Under each end of a carriage's plastic cover, a small shoe lays a lifted steel strip back into its recess and fills the gap below the cover. Its seat in the cover is the flat ends of two bosses, 5.2 mm across; the datum lies in their plane, at the middle of the shoe's top face. The bosses stand 14 mm apart across the travel and 0.5 mm toward the carriage's middle, each with a 3 mm hole, 3.2 mm deep. The strip is 26 mm wide and must be met 0.3 mm outward of the datum and 2.4 mm below the seat, where it slopes at 10°; it pushes up with about 1.5 N. The profile's top lies 2.6 mm below the seat, with a recess 27 mm wide. The strip passes at up to 1.5 m/s, and 10,000 shoes are needed each year.

The shoe rubs on steel for its whole life under a light load, which suits acetal: low friction, no lubricant. Moulding makes sole and studs in one shot, with the parting at the top face, away from the strip.

The sole is a cylinder of 10 mm radius. It touches the strip on one line at the 10° slope, so neither edge of the shoe can scrape. At 25.6 mm it spans almost the whole strip and closes the opening under the cover. Its lowest line stays just above the profile's top.

Two studs, 2.8 mm long, press into the cover's holes. Three small ribs on each reach 3.4 mm across and crush on entry. The strip's force pushes the shoe against its seat, so the studs only have to hold it in place against the drag and keep it from dropping out when the cover is off.

The part in CadQuery (millimetres):

```python
"""Hold-down. The shoe that lays the strip down again and closes the gap under the cover. Its origin lies in its top face."""

from math import cos, radians, sin, tan
import cadquery as cq

DRAFT = 1.5
PLASTIC_DRAFT = 1
LEAD_IN = 0.3
STRIP_Z = 44.3
CAST_R = 1
PEG_D = 3
STRIP_T = 0.1
LIFT_R, LIFT_ANGLE, LIFT_FLANK = 55, 17, 7
LIFT_SIN, LIFT_COS = sin(radians(LIFT_ANGLE)), cos(radians(LIFT_ANGLE))
LIFT_X = 2 * LIFT_R * LIFT_SIN + LIFT_FLANK * LIFT_COS
SHOE_X, SHOE_L, SHOE_W, SHOE_Z = 29, 5.4, 25.6, 47.6
SOLE_R, SOLE_ANGLE = 10, 10  # the sole touches the strip where that has this slope
SOLE_AXIS_X = LIFT_X - (LIFT_R - STRIP_T - SOLE_R) * sin(radians(SOLE_ANGLE))
SOLE_AXIS_Z = STRIP_Z + LIFT_R - (LIFT_R - STRIP_T - SOLE_R) * cos(radians(SOLE_ANGLE))
STUD_X = 28.5
STUD_Y = 7
STUD_L = 2.8
PEG_TIGHT, RIB_TIGHT, RIB_R, PEG_POINT = 0.1, 0.4, 0.25, 30  # each stud has three crush ribs; tight counts on the diameter


def slope(height, angle=DRAFT):
    return height * tan(radians(angle))


def ribbed_peg(length):
    """A pointed peg along +Z; its three ribs grip even where the moulding's scatter leaves its core loose."""
    tip = PEG_D / 2 - LEAD_IN
    ribs = (
        cq.Workplane("XY")
        .polarArray((PEG_D + RIB_TIGHT) / 2 - RIB_R, 60, 360, 3)
        .circle(RIB_R)
        .extrude(length)
    )
    point = cq.Workplane(obj=cq.Solid.makeCone(tip + slope(length, PEG_POINT), tip, length))
    return (
        cq.Workplane("XY")
        .circle((PEG_D + PEG_TIGHT) / 2)
        .extrude(length)
        .union(ribs)
        .intersect(point)
    )


stud = ribbed_peg(STUD_L)
outline = cq.Sketch().rect(SHOE_L, SHOE_W).vertices().fillet(CAST_R)
sole = (
    cq.Workplane("XZ")
    .center(SOLE_AXIS_X - SHOE_X, SOLE_AXIS_Z - SHOE_Z)
    .circle(SOLE_R)
    .extrude(SHOE_W, both=True)
)
shoe = (
    cq.Workplane("XY")
    .placeSketch(outline)
    .extrude(-(SHOE_Z - STRIP_Z), taper=PLASTIC_DRAFT)
    .intersect(sole)
)
for side in (-1, 1):
    shoe = shoe.union(stud.translate((STUD_X - SHOE_X, side * STUD_Y, 0)))

result = shoe
```
